Design the right-hand jaw of a light toy gripper that picks up soft things of up to 30 g. Take the pivot as datum, with x outward and y towards the tip when the jaw points straight up: it turns on a pin 7.7 mm over its corners, and a link pulls a second such pin at (-15, 0) towards the heel with up to 26 N; the other jaw pivots at (-52, 0), touches with its tip at y = 71, and has six rounded teeth, 1.9 mm high at 6.4 mm pitch from y = 30.5, about a line 25.4 mm from its own pivot. A rubber band 1.4 mm wide pulls heelwards with about 2 N at (8.4, 26); the jaw swings out 43.5°, where its tip must be at least 50 mm from the centre line and no part more than 70 mm; the pivot pin's heads stand 4.3 mm apart over the jaw and a 2 mm frame; 20,000 are needed a year.

Laser-cut 2 mm plywood fits under the pin heads with 0.3 mm to spare. The face grain runs along the jaw, which works as a lever.

The tooth line lies 25.4 mm inboard, 0.6 mm short of the centre line. The tips therefore touch first, half a degree past upright, while the lowest teeth are still 0.7 mm short of full mesh. Five teeth stand between six gullets, half a pitch off the other jaw's, so that the two mesh.

Open, the tip is 56 mm from the centre line and the curved back 63 mm.

The band sits in a notch 2.5 mm wide that opens towards the tip, so its pull seats it, and a hook about 6 mm high keeps it in.

Two round windows, 18 and 15 mm, take out 0.86 cm³ and leave at least 4 mm of wood between them. The heel leaves only 2.5 mm below the 8 mm pin holes. The link pulls towards that edge, so the hard pull should be tested there.

CAD program (CadQuery, mm):

```python
"""Right jaw."""

from math import radians, tan
import cadquery as cq

sheet = 2  # as gauged: sheets are graded into lots within 0.03, and the room between the pins' heads follows the lot's thickness
small_radius = 0.5
pin_hole = 8
crank = 15  # from a jaw's pivot to its drive pin
hook_back_radius = 10
heel, heel_inner, heel_outer, heel_radius = 6.5, 21.3, 6.9, 3
bite = 25.4  # to the middle line of the teeth
throat_y, throat_radius = 14, 20
point_y, tip_radius = 75.1, 2
back_x, back_angle, back_radius = 6.6, 38, 35
seat_y, seat_width = 26, 2.5
hook_bulge_x, hook_bulge_y, hook_point_y, hook_tip_radius = 13.3, 27, 35, 1
first_tooth, tooth_pitch, tooth_count = 30.5, 6.4, 6
tooth_rise, tooth_radius = 1.5, 1.5
large_window, large_window_at = 18, (-7.7, 19.5)
small_window, small_window_at = 15, (-10.4, 40)


def outline(corners):
    """A face through corners (x, y, radius), each rounded by its radius."""
    points = [(x, y) for x, y, _ in corners]
    shape = cq.Sketch().polygon([*points, points[0]])
    for x, y, radius in corners:
        if radius:
            shape = shape.reset().vertices(cq.selectors.NearestToPointSelector((x, y, 0))).fillet(radius)
    return shape.reset()


waves = 2 * tooth_count - 1
teeth_from = first_tooth - tooth_pitch / 4
teeth_to = teeth_from + waves * tooth_pitch / 2
teeth = [(-bite + (-1) ** n * tooth_rise, first_tooth + n * tooth_pitch / 2, tooth_radius) for n in range(waves)]
hook_x = back_x + seat_width
corners = [
    (-heel_inner, -heel, heel_radius),
    (heel_outer, -heel, heel_radius),
    (hook_bulge_x, hook_bulge_y, hook_back_radius),
    (hook_x, hook_point_y, hook_tip_radius),
    (hook_x, seat_y, small_radius),
    (back_x, seat_y, small_radius),
    (back_x, point_y - (bite + back_x) * tan(radians(back_angle)), back_radius),
    (-bite, point_y, tip_radius),
    (-bite, teeth_to, tooth_radius),
    *reversed(teeth),
    (-bite, teeth_from, tooth_radius),
    (-bite, throat_y, throat_radius),
]
edge = outline(corners)
plate = (
    cq.Workplane("XY")
    .placeSketch(edge)
    .extrude(sheet)
    .faces(">Z")
    .workplane(origin=(0, 0, 0))
    .pushPoints([(0, 0), (-crank, 0)])
    .hole(pin_hole)
    .pushPoints([large_window_at])
    .hole(large_window)
    .pushPoints([small_window_at])
    .hole(small_window)
)

result = plate
```
